- Holds one of the two plain bearings of a tilting yoke, inside a sheet-steel housing on a robot.
- The housing's side wall is 1.5 mm steel, cut out to 30.2 mm round the tilt axis. Datum: its outer face, on the tilt axis.
- Bearing: flanged bronze bush, 20 bore, 23 outside, pressed in from outside; 18.5 mm goes in, and the flange, 30 across and 1.5 thick, stays outside.
- The opposite bearing sits 200 mm away, face to face. Both must line up for one shaft.
- Load: half of a 5.6 kg yoke and instrument at 3 g, about 82 N, and up to 590 N more when the drive stalls on a stop. Slow swings of 25 degrees.
- The housing's floor lies 36 mm below the axis.
- 200 a year, outdoors.

A 1.5 mm wall can't hold a bush that needs 18.5 mm of seat, so I add a turned ring of S355 tube that welds to the wall like the rest of the housing.

It is 20 mm long, enough for the whole bush. A nose 30 mm across and 1.5 long sits in the wall's hole and ends flush with the outer face, so the bush's flange bears on the boss and not on thin sheet. Behind it the body steps out to 34 mm. That shoulder lies against the wall's inside and sets the depth for welding.

The load is small: 670 N on 20 × 18.5 mm is 1.8 MPa. The wall round the bore, 5.75 mm as turned and 5.5 mm once reamed, is there for welding and reaming. Heat pulls both bosses out of line, so the 23 mm bores are reamed together through the finished housing. A bore turned to 23 mm would leave the reamer nothing to cut, so I turn it to 22.5 mm, which leaves 0.25 mm a side. Its chamfers are 0.75 mm, and so 24 mm across. Once reamed, the bore has a chamfer of 0.5 mm at each end: the outer one leads the bush in, and the inner one leads the reamer into the second boss.

CAD program (build123d, mm):

```python
"""Tilt boss. Seat of a bush inside the housing; z = 0 is the wall's outer face, and z looks outward along the tilt axis"""

from build123d import *

THIN_T = 1.5
HEAD_T = THIN_T
BOSS_D = 32
BOSS_L = 20
BUSH = (20, 23, 20, 30, 1.5)
REAM = 0.5  # left on the bore's diameter: after welding, both bosses are reamed in line to the bush's 23 mm
BORE_D, BORE_CHAMFER = BUSH[1] - REAM, 0.5 + REAM / 2  # once reamed, the chamfers are 0.5


def near(builder, *points):
    return [builder.vertices().sort_by_distance(Vector(*p))[0] for p in points]


def outline(corners):
    """A closed outline through corners (x, y) or (x, y, radius)."""
    turn = sum(a[0] * b[1] - a[1] * b[0] for a, b in zip(corners, corners[1:] + corners[:1]))
    with BuildSketch() as s:
        Polygon(*[c[:2] for c in corners[::1 if turn > 0 else -1]], align=None)
        for radius in sorted({c[2] for c in corners if len(c) > 2}):
            fillet(near(s, *[c[:2] for c in corners if c[2:] == (radius,)]), radius)
    return s.sketch


def turned(corners):
    """The half section of a turned piece through corners (diameter, z) or (diameter, z, chamfer)."""
    points = []
    for k, (d, z, *cut) in enumerate(corners):
        here = Vector(d / 2, z)
        beside = [Vector(c[0] / 2, c[1]) for c in (corners[k - 1], corners[(k + 1) % len(corners)])]
        points += [here + (p - here).normalized() * cut[0] for p in beside] if cut else [here]
    return Plane.XZ * outline([(p.X, p.Y) for p in points])


with BuildPart() as boss:
    revolve(turned([(BORE_D, 0, BORE_CHAMFER), (BOSS_D - 2, 0), (BOSS_D - 2, -HEAD_T), (BOSS_D + 2, -HEAD_T), (BOSS_D + 2, -BOSS_L, 0.5), (BORE_D, -BOSS_L, BORE_CHAMFER)]))

result = boss.part
```
